A thumb lever on a reel sets the brake by drawing a shaft outward. Design the piece that turns the lever's swing into that pull. Datum: end of the fixed pivot, outward positive.

- Pivot: 11.95 mm diameter, 2.6 mm long, with a PTFE washer 5 × 12 × 0.5 mm on its end.
- Lever: 2 mm plate, outer face at −0.1 mm, hole 17.1 mm with flats 15.1 mm apart, parallel to its arm. Seen from outside, it tightens clockwise.
- Shaft: 4.46 mm, through the middle.
- Follower: doesn't turn; a hardened ridge across the axis, nose radius 5 mm, facing the pivot. With the lever at Free, the slack end of its swing, the ridge lies 27.5° ahead of the arm, the way it tightens.
- Preset knob: its skirt, 19.5 mm across, comes in to 3.4 mm; its body, 24.5 mm across, to 6.7 mm.

Over 135° the follower must move 1.11 mm. The first 0.31 mm is unloaded, then the force climbs evenly to 1,190 N. Adjustment must be finest near the end and stay where it is left. At most 50 N at 26.5 mm radius. Salt spray; 1,500 a year.

Friction decides the thumb's effort, so the two ramps lie as close to the shaft as they can, from radius 2.7 to 5.3 mm. With friction of 0.1 there and 0.08 at the washer, the lever needs about 44 N where the middle slope ends and 47 N at worst, at full force.

After 20° of flat, each ramp rises 0.31 mm by 34°, 0.93 mm by 100°, and then gently, at about 4°, to 1.24 mm by 160°. The steep first slope doesn't hold itself under load: run on to 48° and 0.62 mm, it would push the lever back with up to about 9 N at the thumb, and the lever wouldn't stay where it is left. So it ends at 0.31 mm, where the load begins. Friction holds the two slopes after it: they rise 0.54 and 0.30 mm a radian, and friction holds up to 0.1 × 4 + 0.08 × 4.25 = 0.74 mm. A 2 mm slot ends both ramps beyond the lever's travel.

The ridge presses with roughly 1,260 MPa, so the cam is 420 stainless, turned and milled, hardened and polished. A 12.05 mm bore, ground, runs on the pivot. A neck of 17 mm with flats 15 mm apart turns with the lever. The outside is a cup, 24.5 mm across and open to 21 mm, which shelters the ramps and clears the knob's skirt.

CAD program (FreeCAD, mm):

```python
"""Cam. The pivot's end lies at z = -24.6, and outward is -z."""

import FreeCAD as App
import Part
from FreeCAD import Vector

LEAN = 50
PIVOT_D = 12
PIVOT_Z = -24.6
FIT = 0.05
PLATE_T = 2  # lever
SWING = 135
LEVER_Z = -22.5
CAM_D, CAM_Z = 24.5, -31.2
CAM_KEY, CAM_ROOM_D, CAM_WASHER_T, CAM_FLOOR_Z = (17, 15), 21, 0.5, -26.2
RAMP = [(20, 0), (34, 0.31), (100, 0.93), (160, 1.24)]  # degrees from Free, lift; the steep slope ends where the load begins
RAMP_RS, RAMP_GAP, RAMP_GAP_AT = (2.7, 5.3), 2, -10
LEVER_OUT_Z = LEVER_Z - PLATE_T


def turned(*rows):
    """Revolves rows of (diameter, z)."""
    points = [Vector(d / 2, 0, z) for d, z in rows]
    face = Part.Face(Part.makePolygon(points + points[:1]))
    return face.revolve(Vector(0, 0, 0), Vector(0, 0, 1), 360)


CAM_END_Z, CAM_SHOULDER_Z, CAM_SEAT_Z = LEVER_Z - 0.1, LEVER_OUT_Z - 0.1, PIVOT_Z - CAM_WASHER_T
RIDGE_AT_FREE = LEAN + SWING / 2  # where the follower's ridge lies on the cam

r0, r1 = RAMP_RS
cam = turned(
    (PIVOT_D + FIT, CAM_END_Z), (CAM_KEY[0], CAM_END_Z), (CAM_KEY[0], CAM_SHOULDER_Z),
    (CAM_D - 3, CAM_SHOULDER_Z), (CAM_D, LEVER_OUT_Z - 2),
    (CAM_D, CAM_Z + 0.5), (CAM_D - 1, CAM_Z),  # 0.5 chamfer
    (CAM_ROOM_D, CAM_Z), (CAM_ROOM_D, CAM_FLOOR_Z), (2 * r0, CAM_FLOOR_Z),
    (2 * r0, CAM_SEAT_Z), (PIVOT_D + FIT, CAM_SEAT_Z),
)

# ramps, trimmed level with the floor
above_floor = Part.makeBox(20, 20, 5, Vector(-10, -10, CAM_FLOOR_Z))
profile = Part.makePolygon([
    Vector(r0, 0, 0), Vector(r1, 0, 0), Vector(r1, 0, 1.5), Vector(r0, 0, 1.5), Vector(r0, 0, 0),
])
for (a0, h0), (a1, h1) in zip(RAMP, RAMP[1:]):
    helix = Part.makeHelix(360 * (h1 - h0) / (a1 - a0), h1 - h0, r0)
    path = Part.Wire(helix.Edges)
    slope = path.makePipeShell([profile], True, True)
    slope.translate(Vector(0, 0, CAM_FLOOR_Z - h1))
    slope = slope.cut(above_floor)
    for half in (0, 180):
        cam = cam.fuse(slope.rotated(Vector(0, 0, 0), Vector(0, 0, 1), RIDGE_AT_FREE - a1 + half))

# gap between the ramps
gap = Part.makeBox(
    2 * r1 + 4, RAMP_GAP, CAM_FLOOR_Z - CAM_Z, Vector(-r1 - 2, -RAMP_GAP / 2, CAM_Z)
).rotated(Vector(0, 0, 0), Vector(0, 0, 1), RIDGE_AT_FREE - RAMP_GAP_AT)
cam = cam.cut(gap)

# flats of the key
for x in (-CAM_KEY[1] / 2 - 10, CAM_KEY[1] / 2):
    cam = cam.cut(Part.makeBox(10, 30, LEVER_Z - CAM_SHOULDER_Z, Vector(x, -15, CAM_SHOULDER_Z)))

result = cam.removeSplitter()
Part.show(result)
```
